A driverless truck needs a skirt round the rear of its body, just above the floor. It takes knocks from pallets and keeps feet away from the wheels.

Datum: the floor, and the middle of the body's rear face.

- The body above is 800 wide, with rear corners of 75 mm radius; the skirt follows it.
- Straight side strips, 5 thick and 77 high, from 38 to 115 mm above the floor, continue the skirt from 215 mm ahead of the rear face.
- Safety scanners look out between 115 and 140 mm above the floor, all round the rear.
- Inside, a shield plate is fixed to the skirt, 46 to 49 mm above the floor.
- Two casters swing within a radius of 92.5 mm, about points 222 mm ahead of the rear face and 300 either side.
- The truck passes over floor joints and ramps of 3 %.
- 150 a year; visible, and within reach of hands.

I make the rear as one bow: a strip of S235, 12 thick, laser-cut and bent at both corners to 75 mm outside radius. One piece puts no joint at the corners, where most knocks land. It runs forward to the side strips and butts on them there.

The height is 77, from 38 to 115 mm. The top stays just under the scanners' view, and the bottom is level with the side strips.

The thickness sits between two needs. The skirt should resist a pallet's corner, yet the casters' tyres swing out to 392.5 mm and the body ends at 400. Plate of 5 mm would leave 2.5 to casters at 300 either side.

A knock closes that gap. The strip stands free from the shield's front edge, 115 mm ahead of the rear face, to the side strips' front brackets, 767 mm ahead. Beside a caster, about 1.0 kN would bend 5 mm plate for good and about 1.8 kN would press it onto the tyre, and a knock against a loaded pallet can exceed that: at a friction of 0.3, one of 1600 kg slides only at about 4.7 kN. So the skirt is 12 thick. With side strips to match, it bends for good beside a caster only at about 5.8 kN, having given 0.6 mm. Further forward, where no tyre stands behind it, it can start to bend for good at about 4.5 kN, having given 2 mm, so the hardest knock may leave a slight bend there.

The skirt fits only if its neighbours make room, which I ask of their designers. The casters move 10 mm inward, with their seats, springs and stops, to 290 either side: that leaves 5.5 mm to the tyres, which at 300 would strike the skirt. The side strips become 12 thick, with square ends. The chassis's foot plate and bulkhead, which reach 394 mm out, are cut back to 387 beside the strips. The shield and the strips' front brackets end 7 mm further in, and the brackets stay 5 thick, to suit their screws.

The long edges are broken by 0.4 mm for hands. The two ends aren't broken, but bevelled inside at 45 degrees, for butt welds 8 deep. Rolls that bend 12 mm plate are too big for these corners, so they are bent over a round former in a press brake, a simple tool for 150 a year. The bow is powder-coated after side strips and shield are welded on.

CAD program (CadQuery, mm):

```python
"""Rim. x runs to the rear, with the body's rear face at x = 935; z = 0 is the rim's lower edge, 38 above the floor."""

import cadquery as cq

HALF = 400
REAR_X = 935
CORNER_R = 75
RIM_Z = (38, 115)
RIM_T = 12  # takes a knock beside the casters, which must move from 300 to 290 either side to clear it
RIM_SEAM_X = 720
RIM_BEVEL = 8
EDGE_BREAK = 0.4  # cut edges that a hand can meet are broken at 45 degrees


def rounded_block(inset):
    """A block from the seam to the rear, with its sides, rear and rear corners set in from the rim's outside."""
    return (
        cq.Workplane("XY", origin=(RIM_SEAM_X, 0, 0))
        .box(REAR_X - inset - RIM_SEAM_X, 2 * (HALF - inset), RIM_Z[1] - RIM_Z[0], centered=(False, True, False))
        .edges("|Z and >X")
        .fillet(CORNER_R - inset)
    )


def rim_blank():
    return rounded_block(0).cut(rounded_block(RIM_T))


def make_rim():
    """Both ends are bevelled inside, for butt welds to the side strips"""
    inside = HALF - RIM_T
    # the edges in the plane of the seam are welded, and stay square
    rim = rim_blank().faces("|Z").edges("not <X").chamfer(EDGE_BREAK)
    for side in (-1, 1):
        bevel = (
            cq.Workplane("XY")
            .polyline([
                (RIM_SEAM_X, side * inside),
                (RIM_SEAM_X + RIM_BEVEL, side * inside),
                (RIM_SEAM_X, side * (inside + RIM_BEVEL)),
            ])
            .close()
            .extrude(RIM_Z[1], both=True)
        )
        rim = rim.cut(bevel)
    return rim


result = make_rim()
```
